In an exoskeleton's knee drive a lever swings out through a 28 mm slot in the covers; greased gears and a circuit board must be shut off from that slot. Measure x from the mid-plane, z up the box and y rearward from the joint axis. The bevel wheel (radius 45.5) fills x -9.7 to -21, and the lever starts at x -7.5; its hub, 55 across, joins them. The pinion, radius 18.1, stands on the z axis below a carrier at z 48. The carrier's rear face is at y 29.5, and the board starts at z 55, y 32. Behind, the slot must stay open to z 59 for fingers. In front the lever closes it. The cheeks' inner faces are at x ±27, and the covers' inside is at radius 48.5. From the axis up past the carrier the cheeks are thicker, in to x ±22 across y ±36; at the rear this thick part narrows from z 48, and above z 53 it ends at y 31.5. Round the bearings, out to radius 29.8, they reach in to x ±20. A spine 10 wide inside the front cover reaches in to y -40.5 at the carrier. Screws come through the cheek on the wheel's side at y -42, z 42 and y 42, z 52. An encoder looks at the hub from x 14.5 to 20. 120 a year.

There are only 2.2 mm between wheel and lever, so the dividing wall is 1.2 mm thick and keeps 0.5 mm to each. Its hole is 55.8 across and leaves the turning hub 0.4 mm all round. That is a narrow gap for grease, not a seal.

From this wall a rim reaches round the wheel to the cheek, 1.2 mm outside the teeth. On the other side a hood straddles the pinion, and a roof under the carrier shuts off the space where the lever swings. At the rear the wall steps out behind the carrier and under the board, then rises to z 59, so the finger space stays open. No front wall is needed, since the lever closes that side.

Cut-outs clear the cheeks' thick parts and let the encoder see its ring. At the rear they run to y 36.3, but above z 53, where the cheek's thick part ends at y 31.5, they stop at y 32, so that the wall under the board reaches the cheek. A cut-out straight up at y 36.3 would leave a hole of about 5 x 5 mm at x 21.8 to 27, between the lever's space and the board. Two lugs take tapping screws. Thin walls that step in three directions suit nylon powder printing, without a mould.

The model, in build123d:

```python
"""Knee shroud."""

from build123d import *

LEFT, RIGHT = 1, -1
SIDES = {LEFT: "left", RIGHT: "right"}
X = Vector(1, 0, 0)
Z = Vector(0, 0, 1)


def seat(x, y, z, out, along=None):
    """The place of a hole's mouth or a screw's head; its z points out of the work."""
    return Plane((x, y, z), x_dir=along, z_dir=out).location


TAPPING_PILOT = 2.3
BOX_HALF = 31
BOX_INNER = 27
BOSS_X = 22
BOX_R = 48.5
BEAM_HALF = 36
SEAT_X = 20
SEAT_RIM = 29.8
COVER_R = BOX_R
COVER_SLOT = 28
LEVER_HALF = 13
LEVER_HUB = 27.5
CARRIER_Z = 48
GEARBOX_Z = 68
CARRIER_REAR = 29.5
SPINE_W = 10
SPINE_Y = -40.5
DRIVER_Y = 32
DRIVER_Z = 97
DRIVER_SIZE = (50, 84)
SHROUD_T, SHROUD_X, SHROUD_R = 1.2, -8, COVER_R - 0.2
HIP_REAR_END = 46.7
KNEE_REAR_END = 59
SHROUD_SPOTS = [(-42, 42), (42, 52)]


def on_plate(side, spots, x=BOX_HALF):
    return [seat(side * x, y, z, X * side, -Z) for y, z in spots]


CUT = Mode.SUBTRACT
DOWN = (Align.CENTER, Align.CENTER, Align.MAX)


def outline(*corners, mode=Mode.ADD):
    """A polygon in the open sketch; a corner's third number is its radius."""
    with BuildSketch(mode=Mode.PRIVATE) as shape:
        points = [c[:2] for c in corners]
        turning = sum(a[0] * b[1] - a[1] * b[0] for a, b in zip(points, points[1:] + points[:1]))
        Polygon(*points[::1 if turning > 0 else -1], align=None)
        for x, y, radius in (c for c in corners if len(c) > 2):
            fillet(shape.vertices().sort_by_distance((x, y, 0))[0], radius)
    add(shape.sketch, mode=mode)


def window(x0, x1, y0, y1, radius=0, mode=Mode.ADD):
    with Locations(((x0 + x1) / 2, (y0 + y1) / 2)):
        if radius:
            RectangleRounded(abs(x1 - x0), abs(y1 - y0), radius, mode=mode)
        else:
            Rectangle(abs(x1 - x0), abs(y1 - y0), mode=mode)


def block(x0, x1, y0, y1, z0, z1, mode=Mode.ADD):
    with Locations(((x0 + x1) / 2, (y0 + y1) / 2, (z0 + z1) / 2)):
        Box(abs(x1 - x0), abs(y1 - y0), abs(z1 - z0), mode=mode)


def drill(seats, d, depth):
    with Locations(*seats):
        Cylinder(d / 2, depth, align=DOWN, mode=CUT)


def gear_shroud(rear_wall, front_wall=None):
    """Lines the lever's slot. Behind it wheel and pinion run in grease, and the board is to stay dry."""
    t, hub, roof, reach, top = SHROUD_T, LEVER_HUB + 0.5, CARRIER_Z - 0.1 - SHROUD_T, BOX_INNER - 0.2, rear_wall[-1][1]
    hood = [(22.2, roof), (22.2, 38), (15.5, hub)]
    with BuildSketch() as well:
        outline((-2 * BOX_R, -BOX_R), (2 * BOX_R, -BOX_R), (2 * BOX_R, top), *rear_wall[::-1], *hood, *[(-y, z) for y, z in hood[::-1]], (-2 * BOX_R, roof))
    with BuildSketch() as walls:
        offset(well.sketch, t, kind=Kind.INTERSECTION)
        with Locations((0, BOX_R)):
            SlotCenterToCenter(2 * BOX_R, 2 * SHROUD_R, rotation=90, mode=Mode.INTERSECT)
    with BuildPart() as shroud:
        extrude(Plane.YZ.offset(SHROUD_X - t) * walls.sketch, reach - SHROUD_X + t)
        extrude(Plane.YZ.offset(SHROUD_X) * well.sketch, 2 * BOX_HALF, mode=CUT)
        if front_wall:
            block(SHROUD_X, reach, -SHROUD_R, -hub - 0.1, front_wall, front_wall + t)
        with BuildSketch(Plane.YZ.offset(SHROUD_X)):  # the rim round the wheel
            Circle(SHROUD_R)
            window(-hood[0][0], hood[0][0], 0, roof + t)
            Circle(SHROUD_R - 1.6, mode=CUT)
            window(t - hood[0][0], hood[0][0] - t, 0, 2 * BOX_R, mode=CUT)
        extrude(amount=-reach - SHROUD_X)
        block(-COVER_SLOT / 2 - 3, SHROUD_X, SHROUD_R - t, SHROUD_R, 0, max(top, SHROUD_SPOTS[1][1]) + t)
        with BuildSketch(Plane.YZ.offset(SHROUD_X)), Locations(*SHROUD_SPOTS):
            RectangleRounded(10.4, 10.4, 3)
        extrude(amount=-BOX_INNER - SHROUD_X)
        drill([seat(SHROUD_X, 0, 0, X)], 2 * hub - 0.2, t)
        for s in SIDES:  # it fits round the cheeks' beams and the cover spine
            block(s * (BOSS_X - 0.2), s * BOX_HALF, -BEAM_HALF - 0.3, BEAM_HALF + 0.3, 0, CARRIER_Z + 5, CUT)
            block(s * (BOSS_X - 0.2), s * BOX_HALF, -BEAM_HALF - 0.3, DRIVER_Y, 0, GEARBOX_Z, CUT)  # the beam is narrower under the board
        drill([seat(BOX_HALF, 0, 0, X)], 2 * SEAT_RIM + 0.6, BOX_HALF - SEAT_X + 0.3)
        block(-SPINE_W / 2 - 0.2, SPINE_W / 2 + 0.2, -BOX_R, SPINE_Y + 0.2, roof - 1, CARRIER_Z, CUT)
        block(LEVER_HALF + 0.7, BOX_HALF, -6.3, 6.3, hub - 1, hub + 2, CUT)  # the encoder's head looks through here
        drill(on_plate(-1, SHROUD_SPOTS, BOX_INNER), TAPPING_PILOT, 8)
    return shroud.part


step, board = CARRIER_REAR + 0.3 + SHROUD_T, DRIVER_Z - DRIVER_SIZE[1] / 2 - 0.5 - SHROUD_T

result = gear_shroud([(step, HIP_REAR_END), (step, board), (38, board), (SHROUD_R, KNEE_REAR_END)])
```
